A pinion of 11 teeth, module 0.4, shifted outward by 0.4 module, drives this servo gear on 9 mm centres at 34:11, and at stall the wheel passes 0.38 N m to a second pinion on its own axis. That one is hardened steel, and its 12 teeth of module 0.5, also shifted outward by 0.4 module, go on above a shoulder as a stub, ground to 6.3 mm for the first 0.95 mm and 5.9 mm from there to its end at 2.15 mm. From the shoulder, the driving teeth reach from 0.4 mm below to 2.15 mm above, a larger wheel turns 0.45 mm below, and the output shaft's 7 mm hub stands 11 mm from the axis; 50,000 a year, in grease.

The teeth carry 0.38 / 0.0068 = 56 N. On a 2 mm face that is 56 / (2 x 0.4 x 0.3) = 233 MPa, taking a form factor of 0.3. Brass would be close to yield, so the wheel is 16MnCr5, turned, broached, hobbed and case-hardened.

It has 34 teeth, shifted inward, and measures 14.1 mm over the tips, which clears the output hub by nearly 0.5 mm.

A hardened wheel cannot be forced over hardened teeth, so the joint has two zones. The lower 1.2 mm of the bore is ground to 6.28 mm and presses on the stub's ground land, 0.02 mm tight. Above it a toothed hole, 6.1 mm across and slightly larger than the stub's end all round, keys the two together. The seat centres the wheel and the teeth guard against slip.

CAD program (CadQuery, mm):

```python
"""Third wheel. With a seat and a toothed hole for its pinion's stub"""

from math import acos, cos, pi, radians, sin, tan
import cadquery as cq

PRESSURE_ANGLE = 20


class Teeth:
    def __init__(self, module, count, shift, thinning=0.05):
        self.module = module
        self.count = count
        self.shift = shift
        self.thinning = thinning  # in modules

    @property
    def pitch_d(self):
        return self.module * self.count

    @property
    def tip_d(self):
        return self.pitch_d + 2 * self.module * (1 + self.shift)

    @property
    def root_d(self):
        return self.tip_d - 4.5 * self.module

    @property
    def backlash(self):
        return self.thinning * self.module


SHIFT = 0.4
WHEEL_3 = Teeth(0.4, 34, -SHIFT)
PINION_3 = Teeth(0.5, 12, SHIFT)
WHEEL_3_T = 2
STUB_3_D = 6.3
SEAT_3_L = 1.2
SEAT_3_PRESS = 0.02
KEY_3_HOLE_D = 6.1
KEY_3_HOLE = Teeth(PINION_3.module, PINION_3.count, SHIFT + 0.05, thinning=0)
EDGE_BREAK = 0.1


def tooth_half_angle(teeth, radius):
    """Half the angle, in radians, that an involute tooth spans at a radius."""
    pressure = radians(PRESSURE_ANGLE)
    here = acos(min(teeth.pitch_d / 2 * cos(pressure) / radius, 1))
    thickness = teeth.module * (pi / 2 + 2 * teeth.shift * tan(pressure)) - teeth.backlash
    return thickness / teeth.pitch_d + tan(pressure) - pressure - tan(here) + here


def gear_outline(teeth, tip_d=None):
    """Involute teeth, the first on +x; tip_d where they are turned down."""
    root, tip = teeth.root_d / 2, (tip_d or teeth.tip_d) / 2
    foot = teeth.pitch_d / 2 * cos(radians(PRESSURE_ANGLE))
    radii = [root] + [foot + (tip - foot) * k / 3 for k in range(4)]
    step = 2 * pi / teeth.count

    def flank(middle, side):
        return [(r * cos(middle + side * tooth_half_angle(teeth, r)), r * sin(middle + side * tooth_half_angle(teeth, r)))
                for r in radii]

    outline = cq.Workplane("XY").moveTo(*flank(0, -1)[0])
    for k in range(teeth.count):
        rising, falling, following = flank(k * step, -1), flank(k * step, 1), flank((k + 1) * step, -1)
        outline = (
            outline.lineTo(*rising[1])
            .spline(rising[2:], includeCurrent=True)
            .threePointArc((tip * cos(k * step), tip * sin(k * step)), falling[-1])
            .spline(falling[-2:0:-1], includeCurrent=True)
            .lineTo(*falling[0])
            .threePointArc((root * cos((k + 0.5) * step), root * sin((k + 0.5) * step)), following[0])
        )
    return outline.close()


seat_r = (STUB_3_D - SEAT_3_PRESS) / 2
wheel = (
    gear_outline(WHEEL_3)
    .extrude(WHEEL_3_T)
    .cut(gear_outline(KEY_3_HOLE, KEY_3_HOLE_D).extrude(WHEEL_3_T))
    .copyWorkplane(cq.Workplane("YX"))
    .cskHole(2 * seat_r, 2 * (seat_r + EDGE_BREAK), 90, depth=SEAT_3_L)
)

result = wheel
```
